- A robot's harness, 28 mm across, runs up a fixed steel tube and twists 170° each way as the arm slews. This part keeps it from chafing on steel.
- Datum: the underside of the tube's flange. The tube is 45 mm inside and 183.5 mm long.
- From 184 to 191 mm a turning casting continues the bore, also at 45 mm. The harness must be shielded from the joint between the two.
- Four screw heads, 7 mm across, lie under the flange on a 64 mm circle.
- It must go in from below with the arm in place, and must not turn or drop out.
- Needed: 120 a year.

The harness rubs as it twists, so the lining should be slippery and have no sharp lower edge. Acetal does that, and turning from hollow rod suits 120 a year without a mould.

The bore is 41 mm, which leaves the 28 mm harness loose. The wall is 1.75 mm over most of the length. Only a 20 mm band near the bottom is a press fit, 45.08 mm in the 45 mm tube. Above it the outside drops to 44.5 mm, so the long part slides in freely.

The top reaches 189 mm, 5 mm into the turning casting, and covers the joint. It has 0.25 mm of play all round there, so the casting turns without gripping it.

A 76 mm flange, 5 mm thick, stops the liner against the tube. The lower mouth is rounded to 4 mm where the harness bends in; the upper one has a 1 mm chamfer.

The press fit alone wouldn't hold the liner. Across 45 mm, acetal shrinks 0.0044 mm more than steel for each degree, so the 0.08 mm of press fit is gone 18 °C below the temperature at which it was fitted, and sooner once the acetal has crept. So two of the tube's four M4 screws, opposite each other, also pass through the flange in 4.5 mm holes, and keep the liner from turning or dropping out. The other two hold the tube alone, steel on steel: creeping acetal can't loosen it, and it stays up while a liner is changed. Their heads sit in 8 mm holes, with 0.5 mm of play all round.

Asked of the tube's designer: the two screws through the liner must be 16 mm long instead of 12, with 0.8 mm washers under their heads. Past both flanges, 5.2 mm of their thread still engages. They get threadlocker and only 1 N m, which presses the acetal with about 26 MPa.

The part in CadQuery (millimetres):

```python
"""Tube liner. It stands upright, with z = 0 at the underside of its own flange, 5 mm below the brief's datum."""

import cadquery as cq

LEAD_IN, BROKEN = 0.5, 0.3
TIGHT = 0.04
J1_REDUCER_OUTPUT = (176, 58)
J1_SEAT, J1_MOTOR_UP = 1098, 1200
J1_OUTPUT = J1_SEAT - J1_REDUCER_OUTPUT[1]
BASE_BOTTOM = J1_OUTPUT - 22
CABLE_TUBE = (50, 45)
CABLE_TUBE_FLANGE = (76, 5)
TUBE_SCREW_OUT = 32  # from the axis to the tube's four M4 screws
LINER, LINER_TOP, LINER_FLANGE, LINER_SEAT = (44.5, 41), J1_MOTOR_UP + 2, (76, 5), 25  # it lines the tube and the turning casting's mouth
LINER_LENGTH = LINER_TOP - BASE_BOTTOM + CABLE_TUBE_FLANGE[1] + LINER_FLANGE[1]
TUBE_LINER = [
    (LINER[1] / 2, 0),
    (LINER_FLANGE[0] / 2, 0),
    (LINER_FLANGE[0] / 2, LINER_FLANGE[1]),
    (CABLE_TUBE[1] / 2 + TIGHT, LINER_FLANGE[1]),
    (CABLE_TUBE[1] / 2 + TIGHT, LINER_SEAT),
    (LINER[0] / 2, LINER_SEAT + 2),
    (LINER[0] / 2, LINER_LENGTH),
    (LINER[1] / 2, LINER_LENGTH),
]

liner = cq.Workplane("XZ").polyline(TUBE_LINER).close().revolve(360, (0, 0), (0, 1))

# the flange's rim and the mouth of the bore
liner = liner.faces("<Z").edges(cq.selectors.RadiusNthSelector(1)).chamfer(LEAD_IN)
liner = liner.faces("<Z").edges(cq.selectors.RadiusNthSelector(0)).fillet(4)

# the top end, outside and inside
liner = liner.faces(">Z").edges(cq.selectors.RadiusNthSelector(1)).chamfer(BROKEN)
liner = liner.faces(">Z").edges(cq.selectors.RadiusNthSelector(0)).chamfer(1)

# for the two screws that hold the liner too
screw_holes = (
    cq.Workplane("XY")
    .polarArray(TUBE_SCREW_OUT, 45, 360, 2)
    .circle(4.5 / 2)
    .extrude(LINER_FLANGE[1])
)
# round the heads of the two that hold only the tube
head_holes = (
    cq.Workplane("XY")
    .polarArray(TUBE_SCREW_OUT, 135, 360, 2)
    .circle(8 / 2)
    .extrude(LINER_FLANGE[1])
)

result = liner.cut(screw_holes).cut(head_holes)
```
